Four posts carry the cabin floor of a small submersible above its bottom plate. Two of them also stop the emergency release at each end of its travel.

Datum: the axis of the upright release shaft.
- Post centres: 69 mm to each side, at 40 and 215 mm forward.
- The gap from the bottom plate to the floor bearers is 149 mm.
- An M12 screw runs down through floor, bearer and post into the plate.
- A 16 mm pin sticks out sideways from the shaft, 130 mm above the plate. It must swing exactly 90 degrees between the two nearer posts, and hits them with 300 N.
- Floor load: 3 kN on each of the two nearer posts at 2 g, as the crew sit almost over them; the other two bear little.
- Damp, salty air.
- 16 a year.

The release fixes the outside. The two nearer posts stand 79.8 mm from the shaft and 119.8 degrees apart as seen from it. For the pin to swing 90 degrees, it must stop 14.9 degrees short of each centre. That puts the pin's axis 79.8 × sin 14.9° = 20.5 mm from the post's. Less the pin's 8 mm radius, the post has a radius of 12.5 mm.

So I use 25 mm tube with a 6 mm wall. Its 13 mm bore passes the M12 screw with little play, which keeps the post where the stop needs it. The wall has 358 mm² of section: 3 kN of floor load is 8 MPa, and most of its strength serves the tightened screw.

Aluminium suits the plate below it. The tube is sawn to 149 mm with square ends, and all four are the same length so that the floor lies flat.

The part in CadQuery (millimetres):

```python
"""Floor post, upright. The origin is on its own axis at mid-length, not on the release shaft."""

import cadquery as cq

HULL_Z = 1000
BOTTOM_WELL = 738
FLOOR_Z = 446
FLOOR_T = 10
BEARER = (760, 40, 25)
FLOOR_POST = (25, 6)


def pipe(d, wall, length):
    return (
        cq.Workplane("XY")
        .workplane(offset=-length / 2)
        .circle(d / 2)
        .circle(d / 2 - wall)
        .extrude(length)
    )


result = pipe(*FLOOR_POST, FLOOR_Z - FLOOR_T - BEARER[2] - HULL_Z + BOTTOM_WELL)
```
